A 14 mm wide pilot's camera hangs between two soft plastic ears whose inner faces are 20 mm apart, and one of these spacers fills the room on each side. An M2 x 8 screw with a 5 mm washer, 0.3 mm thick, passes through the ear's 3.4 mm wide slot and the spacer into a 3.5 mm deep thread in the camera. The ear is about 2.07 mm thick there. The camera must turn and slide when the screw is eased, and hold by friction when it is tight, without the screw crushing the ear. Two per aircraft make 6,000 a year.

The screw must tighten against something hard, or the soft ear would set the clamping force. The bush therefore has a shoulder and a neck. The shoulder, 6 mm across and 3 mm long, fills half the difference between 20 and 14 mm. The neck, 3.2 mm across, turns and slides in the 3.4 mm slot.

The neck is 1.8 mm long against an ear of about 2.07 mm. When the washer meets the neck's end, the ear is squeezed by 0.27 mm, about an eighth, however hard the screw is driven. With a 2.1 mm bore for M2, the neck's wall is 0.55 mm, so I use aluminium 7075-T6, which stands the clamping where plastic would creep. The stack takes 5.1 mm of the screw and leaves 2.9 mm in the camera's thread. It is turned, drilled and parted off from 6 mm bar.

The part in build123d (millimetres):

```python
"""Camera bush. Fills the room beside a camera 14 wide, and turns with it in the ear's slot."""

from build123d import *

M2_CLEAR = 2.1
EAR_T = 2.2
EAR_SLOT_W = 3.4
BUSH_D, BUSH_L, BUSH_NECK_D, BUSH_NECK_L = 6, 3, EAR_SLOT_W - 0.2, EAR_T - 0.4  # the short neck sets the ear's squeeze
BASE = (Align.CENTER, Align.CENTER, Align.MIN)

with BuildPart() as bush:
    Cylinder(BUSH_D / 2, BUSH_L, align=BASE)
    Cylinder(BUSH_NECK_D / 2, BUSH_L + BUSH_NECK_L, align=BASE)
    Hole(M2_CLEAR / 2)

result = bush.part
```
